In a servo's gear train this wheel takes about 1.3 N·m at stall from a 9-tooth pinion of module 0.4, whose tip is 4.69 mm across, whose teeth are 3 mm long and whose axis is 8.4 mm away. It passes the torque to a coaxial 10-tooth pinion of module 0.5, cropped to 5.5 mm across its crests with 4.2 mm roots, which is pushed in along the axis and must never turn in it. There are 3.3 mm of height between the wheel below and the roof, and on the side away from the driving pinion a 6.9 mm shaft stands 10.5 mm off. It runs in grease; 30,000 are needed a year.

Centres 8.4 mm apart at module 0.4 make 42 teeth in all, so this wheel has 33. The driving pinion is enlarged by 0.45 module of shift, so the wheel is reduced by as much. Its tip comes to 13.64 mm, 0.23 mm clear of the neighbouring shaft.

Each tooth carries 1.3 N·m / 6.6 mm = about 197 N over a width of 2.6 mm. That calls for case-hardened 16MnCr5. The blank is turned from bar, broached, hobbed, hardened and ground flat.

The socket copies the cropped pinion's teeth, so the torque passes by shape and not by friction alone. It is 0.02 mm tight on the crests, which centre the wheel, and has 0.02 mm of play on each flank for retaining compound. The hole drilled before broaching is 4.4 mm and clears the pinion's roots. A countersink guides the pinion in.

The model, in CadQuery:

```python
"""Third wheel, drawn upside down: z = 0 is the face under the roof, and the countersunk top faces the wheel below."""

import math
import cadquery as cq


class Gear:
    """Involute spur teeth, 20 degrees. The first tooth is centred on +X."""

    def __init__(self, module, teeth, shift, topping=0.0, backlash=0.02):
        self.module = module
        self.teeth = teeth
        self.shift = shift
        self.topping = topping  # modules turned off the tips, to leave them a land
        self.backlash = backlash  # taken off each tooth's thickness

    @property
    def pitch_d(self):
        return self.module * self.teeth

    @property
    def tip_d(self):
        return self.module * (self.teeth + 2 + 2 * self.shift - 2 * self.topping)

    @property
    def root_d(self):
        return self.module * (self.teeth - 2.5 + 2 * self.shift)


class Stub:
    """A pinion's cropped teeth, which are pressed into its wheel as a spline."""

    def __init__(self, pinion, d, drill_d):
        self.pinion = pinion
        self.d = d
        self.drill_d = drill_d  # of the wheel's socket, before broaching; it clears the pinion's roots


SHIFT = 0.45
TOPPING = 0.06
WHEEL_3 = Gear(0.4, 33, -SHIFT)
PINION_3 = Gear(0.5, 10, SHIFT, TOPPING)
WHEEL_3_W = 2.6
SPLINE_3 = Stub(PINION_3, 5.5, 4.4)
STUB_TIGHT, FLANK_PLAY, SOCKET_SINK = 0.02, 0.02, 0.1  # tight on the ground crests; retaining compound fills the play on each flank


def tooth_face(gear, tip_d=None):
    """The section of a gear with rounded roots; tip_d crops the teeth."""
    angle, step = math.radians(20), 2 * math.pi / gear.teeth
    thickness = gear.module * (math.pi / 2 + 2 * gear.shift * math.tan(angle)) - gear.backlash
    base_r, tip_r, root_r = gear.pitch_d / 2 * math.cos(angle), (tip_d or gear.tip_d) / 2, gear.root_d / 2
    start_r = max(base_r, root_r + 0.2 * gear.module)
    radii = [start_r + (tip_r - start_r) * (k / 4) ** 1.5 for k in range(5)]

    def half_width(r):
        roll = math.acos(min(base_r / r, 1))
        return thickness / gear.pitch_d + math.tan(angle) - angle - math.tan(roll) + roll

    def polar(r, a):
        return (r * math.cos(a), r * math.sin(a))

    outline = cq.Workplane("XY")
    for middle in (k * step for k in range(gear.teeth)):
        rising = [polar(r, middle - half_width(r)) for r in radii]
        falling = [polar(r, middle + half_width(r)) for r in reversed(radii)]
        outline = (
            outline.spline(rising)
            .threePointArc(polar(tip_r, middle), falling[0])
            .spline(falling)
            .threePointArc(polar(root_r, middle + step / 2), polar(start_r, middle + step - half_width(start_r)))
        )
    return outline.close()


def socket_face(stub):
    """The broached hole of a wheel: tight on the crests of the pinion's cropped teeth, and clear of their flanks."""
    pinion = stub.pinion
    broach = Gear(pinion.module, pinion.teeth, pinion.shift, pinion.topping, pinion.backlash - 2 * FLANK_PLAY)
    return tooth_face(broach, stub.d - STUB_TIGHT)


def socket(stub, height):
    """What a wheel gives up for its pinion, which enters through the countersink on top."""
    mouth_r, drill_r = stub.d / 2 + SOCKET_SINK, stub.drill_d / 2
    drilled = (
        cq.Workplane("XZ")
        .polyline([(0, 0), (drill_r, 0), (drill_r, height - mouth_r + drill_r), (mouth_r, height), (0, height)])
        .close()
        .revolve(360, (0, 0, 0), (0, 1, 0))
    )
    return socket_face(stub).extrude(height).union(drilled)


teeth = WHEEL_3
width = WHEEL_3_W
stub = SPLINE_3

result = tooth_face(teeth).extrude(width).cut(socket(stub, width))
```
